- Carries and turns one drive wheel of a robotic lawn mower. Datum: inner face of the inner bearing; outward is positive, in mm.
- Bearings 12 × 24 × 6 sit at 0 to 6 and 24 to 30, in a moulded housing with moulding tolerances. The outer one is on the shaft before both enter the housing from outside.
- A lip seal 15 × 25 × 5 runs at 31.5 to 36.5.
- Gear carrier: bore 12.04 with flats 9.54 apart, from −3.2 to −16; its face stands at −2.5. It must not locate the shaft.
- Wheel hub, of PP-GF30: from 44 to 71, bore 12.1 with flats 9.6 apart that begin at 46.2; up to there a cone, 13.36 wide at 44, clears the round shaft. An M6 × 12 screw with a 1.25 washer clamps it from outside.
- Torque 10 N m peak; 180 N radial at 64.
- Wet grass outside the seal.
- 100,000 a year.

Everything runs on one axis, so I turn the shaft from bar, with both bearing seats and the seal seat in one chucking. The flats are milled. Only the bearing seats are masked from the zinc plating: the seal's track runs on into wet grass, and bare steel would rust under the lip.

A 15 mm collar from 30 to 42 does three jobs: shoulder for the outer bearing, track for the seal and stop for the hub. For the third it needs a steel shim ring 12 × 18 × 2, slipped on before the wheel. If the hub met the collar itself, only 18 mm² would bear between the collar's chamfer, 14.2 mm at the end, and the hub's cone, and an M6 screw at 5 N m pulls about 4.2 kN, so 230 MPa on a plastic that bears about 80. The ring gives 114 mm² and 37 MPa. It overhangs the collar's end and bends at about 260 MPa; 1 mm thick, it would see four times that and dish. At the inner end a 9 mm groove takes a 1.1 mm clip, with 0.4 mm of end play for the housing's tolerance. The stub beyond it is 11.85 mm with flats of 9.35, so the carrier floats and only the bearings locate the shaft.

The outer end stops at 70.5, half a millimetre inside the hub's face, so the washer clamps the hub and not the shaft.

Bending at the outer bearing is 180 × 37 = 6.7 N m, or 39 MPa in 12 mm. The groove is the weak section in torsion: 10,000 / 143 = 70 MPa. 42CrMo4 leaves a wide margin for shocks and for the notch.

The model, in build123d:

```python
"""Wheel shaft."""

import math
from build123d import *

SHAFT_D, SHAFT_FLATS, SHAFT_COLLAR, SHAFT_ENDS = 12, 9.5, (15, 30, 42), (-15, 70.5)  # collar: diameter, from, to
SHAFT_RING = 2  # thickness of the steel shim ring between collar and hub
SHAFT_STUB = (11.85, 9.35)  # diameter and flats of the end on which the gear's carrier floats


def outline(corners, z=0.0, inset=0.0):
    """A closed wire at height z round corners (x, y, radius), drawn in by inset."""
    points = [Vector(c[0], c[1], z) for c in corners]
    hand = math.copysign(1, sum(a.cross(b).Z for a, b in zip(points, points[1:] + points[:1])))
    turns = []
    for k, (point, corner) in enumerate(zip(points, corners)):
        a, b = (point - points[k - 1]).normalized(), (points[(k + 1) % len(points)] - point).normalized()
        point += Vector(-a.Y - b.Y, a.X + b.X) * (hand * inset / (1 + a.dot(b)))
        angle = math.atan2(a.cross(b).Z, a.dot(b))
        r = max(corner[2] - inset * math.copysign(1, angle * hand), 0.4) if len(corner) > 2 and corner[2] else 0
        back = r * abs(math.tan(angle / 2))
        turns.append((point - a * back, point + (b - a).normalized() * (r / math.cos(angle / 2) - r), point + b * back) if r else (point,))
    edges = []
    for turn, following in zip(turns, turns[1:] + turns[:1]):
        if len(turn) == 3:
            edges.append(Edge.make_three_point_arc(*turn))
        edges.append(Edge.make_line(turn[-1], following[0]))
    return Wire(edges)


def turned(profile, x=0, y=0, on=Plane.XY):
    """A round body from its half section (r, z, corner radius), upright at x, y."""
    return on * (Pos(x, y) * Solid.revolve(Plane.XZ * Face(outline(profile)), 360, Axis.Z))


def slab(x0, x1, y0, y1, z0, z1):
    return Solid.make_box(abs(x1 - x0), abs(y1 - y0), abs(z1 - z0), Plane((min(x0, x1), min(y0, y1), min(z0, z1))))


def pair(shape):
    """A feature and its mirror image."""
    return [shape, shape.mirror(Plane.XZ)]


def cut(*tools):
    add(list(tools), mode=Mode.SUBTRACT)


SHAFT_GROOVE, SHAFT_TAP = (9, -1.5, -0.3), (16, 20)  # for a DIN 6799 clip, with end play for the moulding's tolerance; thread and drill depth

with BuildPart() as shaft:
    r, (inner, outer), (collar, start, end), (groove, g0, g1) = SHAFT_D / 2, SHAFT_ENDS, SHAFT_COLLAR, SHAFT_GROOVE
    stub = SHAFT_STUB[0] / 2
    add(turned([(0, inner), (stub - 0.5, inner), (stub, inner + 0.5), (stub, g0), (groove / 2, g0), (groove / 2, g1), (r, g1), (r, start),
                (collar / 2, start), (collar / 2, end - 1), (collar / 2 - 0.4, end), (r, end), (r, outer - 0.5), (r - 0.5, outer), (0, outer)]))
    for flats, z0, z1 in ((SHAFT_STUB[1], inner - 1, -3), (SHAFT_FLATS, end + SHAFT_RING + 2, outer + 1)):
        cut(*pair(slab(-8, 8, flats / 2, 8, z0, z1)))
    cut(turned([(0, outer + 1), (3, outer + 1), (3, outer - SHAFT_TAP[0]), (2.5, outer - SHAFT_TAP[0]), (2.5, outer - SHAFT_TAP[1]),
                (0, outer - SHAFT_TAP[1] - 1.5)]))

result = shaft.part
```
